A standing rider holds on to a robot by a straight bar. Two uprights, each 10 mm thick with a 22.3 mm bore, carry it at 40 mm to either side of its middle. Midway through its thickness, each upright has a vertical hole for an M4 screw, 4.5 mm wide above the bar and threaded below it. Bicycle grips for a 22 mm bar slide over the ends; their closed outer ends are 6 mm thick and finish 150 mm from the middle. The rider may push forward with 300 N, in the worst case with one hand at the very end. The bar must neither turn nor slide in the uprights. It is used indoors, and the workshop needs two a year.

The grips fix the diameter at 22 mm, so the bar is stock 6061 tube, sawn to length and cross-drilled. It is 288 mm long, which brings each end up against the closed end of its grip.

The wall is 2 mm. A push of 300 N at the end acts 105 mm outside the upright's face, and the tube's section modulus is 577 mm³: 300 × 105 / 577 = 55 MPa, a fifth of the yield strength.

An M4 screw passes down through the bar in each upright and stops it from turning and sliding. The 4.5 mm holes are vertical, so under a forward push they lie at the neutral axis and cost almost no strength.

CAD program (build123d, mm):

```python
"""Handlebar. It lies along z, its middle at the origin; y, here named LEFT, is up on the robot."""

import functools
from build123d import *

CLEAR = {3: 3.4, 4: 4.5, 5: 5.5, 6: 6.6, 8: 9}
HEAD_BORE = {3: 6.5, 4: 8, 5: 10, 6: 11}
HANDLE_D = 22
HANDLE_HALF = 150
STEM_Y = 40
HANDLE_WALL = 2


def rod(d, start, end):
    """A cylinder from one point to another."""
    way = Vector(end) - Vector(start)
    return Solid.make_cylinder(d / 2, way.length, Plane(start, z_dir=way))


def along(at, way, length):
    return Vector(at) + Vector(way) * length


def cut(*tools):
    add(list(tools), mode=Mode.SUBTRACT)


def screw_hole(m, at, way, length, sink=0):
    """A clearance hole, counterbored by sink."""
    hole = rod(CLEAR[m], at, along(at, way, length))
    return hole + rod(HEAD_BORE[m], at, along(at, way, sink)) if sink else hole


LEFT = (0, 1, 0)


@functools.cache
def make_handlebar():
    with BuildPart() as p:
        with BuildSketch():
            Circle(HANDLE_D / 2)
            Circle(HANDLE_D / 2 - HANDLE_WALL, mode=Mode.SUBTRACT)
        extrude(amount=HANDLE_HALF - 6, both=True)
        cut(*(screw_hole(4, (0, -HANDLE_D / 2, z), LEFT, HANDLE_D) for z in (-STEM_Y, STEM_Y)))
    return p.part


result = make_handlebar()
```
